Each quadcopter motor turns at 30,000 rpm on one shaft, which also carries the propeller. The propeller pulls upward with 16 N. A mechanic must be able to draw shaft and bell out of the bearings by hand.

Heights are from the lower face of the lower bearing:
- Two 684 bearings, 4 x 9 x 4 mm, at 0 to 4 and 8 to 12. Their outer rings are fixed.
- An O-ring, 4 mm bore and 1 mm cord, on the upper bearing, squeezed by 0.2 mm to take out end play.
- The bell's aluminium hub, 5.5 mm bore, from 13.6 to 17.8. It must never come loose.
- The propeller on the hub: 5 mm bore, 7 mm high.
- An M5 x 0.8 locknut above it, 5.7 mm high.
- Below the lower bearing, 2.2 mm of room for whatever retains the shaft.

Damp and grit get in. 1,600 a year.

Hand removal and a running fit pull against each other, so the journal is ground to 3.99 mm h5. It slides in the bearings with 0.002 to 0.015 mm of play. The O-ring, pressed by a 7 mm flange whose underside is at 12.8, takes out the end play.

The lower end has an M2.5 thread 6 mm deep. A short button screw and a 0.5 mm washer there carry the 16 N into the lower bearing's inner ring, and fit in the 2.2 mm below it. The screw is set in thread lock, since it alone keeps the spinning bell and propeller in the motor.

Above the flange a 5.52 mm seat is pressed into the hub with 0.02 mm interference. The shaft then steps down to 4.98 mm for the propeller. A relief groove ends at 24.0, where the M5 thread starts, 0.8 mm below the nut's seat, so the nut can clamp fully.

Stainless 420 resists the damp and can be hardened. The shaft is turned and threaded, hardened and tempered; then journal and seats are ground in one holding, so they run true.

The model, in build123d:

```python
"""Motor shaft. z = 0 is the motor's foot, 2.2 mm below the lower face of the lower bearing, from which the brief counts."""

from math import radians, tan
from build123d import *

LEAD_IN = 0.3
BEARING_ID = 4
BEARING_W = 4
BEARING_Z = (2.2, 10.2)
TUBE_TOP = BEARING_Z[1] + BEARING_W
CAP_UNDER_Z = 15.8
SEAT_Z = 20
CAP_BORE, PRESS = 5.5, 0.02
JOURNAL_PLAY = 0.01  # a sliding fit in both bearings: the bell goes on and comes off by hand, and no pressing force passes the balls
JOURNAL_D = BEARING_ID - JOURNAL_PLAY  # h5, which leaves 0.002 to 0.015 in a standard 684's bore
O_RING_CORD = 1
O_RING_SQUEEZE = 0.2
SHAFT_END, FLANGE_D, FLANGE_Z, END_THREAD = BEARING_Z[0], 7, TUBE_TOP + O_RING_CORD * (1 - O_RING_SQUEEZE), 6
PROP_SEAT_D, THREAD_Z, SHAFT_TOP = 4.98, 26.2, 34  # standard 5 mm propeller shaft with M5
RELIEF_D, RELIEF_W = 3.9, 1.5


def turned(*profile):
    """A half section of (radius, z) points, ready to be revolved about z."""
    return Face(Wire.make_polygon([(r, 0, z) for r, z in profile]))


seat, lead = (CAP_BORE + PRESS) / 2, LEAD_IN
with BuildPart() as shaft:
    revolve(turned(
        (0, SHAFT_END), (JOURNAL_D / 2 - 0.2, SHAFT_END), (JOURNAL_D / 2, SHAFT_END + lead), (JOURNAL_D / 2, FLANGE_Z),
        (FLANGE_D / 2, FLANGE_Z), (FLANGE_D / 2, CAP_UNDER_Z), (seat, CAP_UNDER_Z), (seat, SEAT_Z - 0.8),
        (PROP_SEAT_D / 2, SEAT_Z - 0.2), (PROP_SEAT_D / 2, THREAD_Z - RELIEF_W), (RELIEF_D / 2, THREAD_Z - RELIEF_W), (RELIEF_D / 2, THREAD_Z),
        (5 / 2, THREAD_Z), (5 / 2, SHAFT_TOP - 0.6), (5 / 2 - 0.6, SHAFT_TOP), (0, SHAFT_TOP)), Axis.Z)
    drilled = SHAFT_END + END_THREAD + 1.5  # M2.5 for the end screw
    revolve(turned(
        (0, SHAFT_END), (2.5 / 2, SHAFT_END), (2.5 / 2, SHAFT_END + END_THREAD), (2.05 / 2, SHAFT_END + END_THREAD), (2.05 / 2, drilled),
        (0, drilled + 2.05 / 2 * tan(radians(20)))), Axis.Z, mode=Mode.SUBTRACT)

result = shaft.part
```
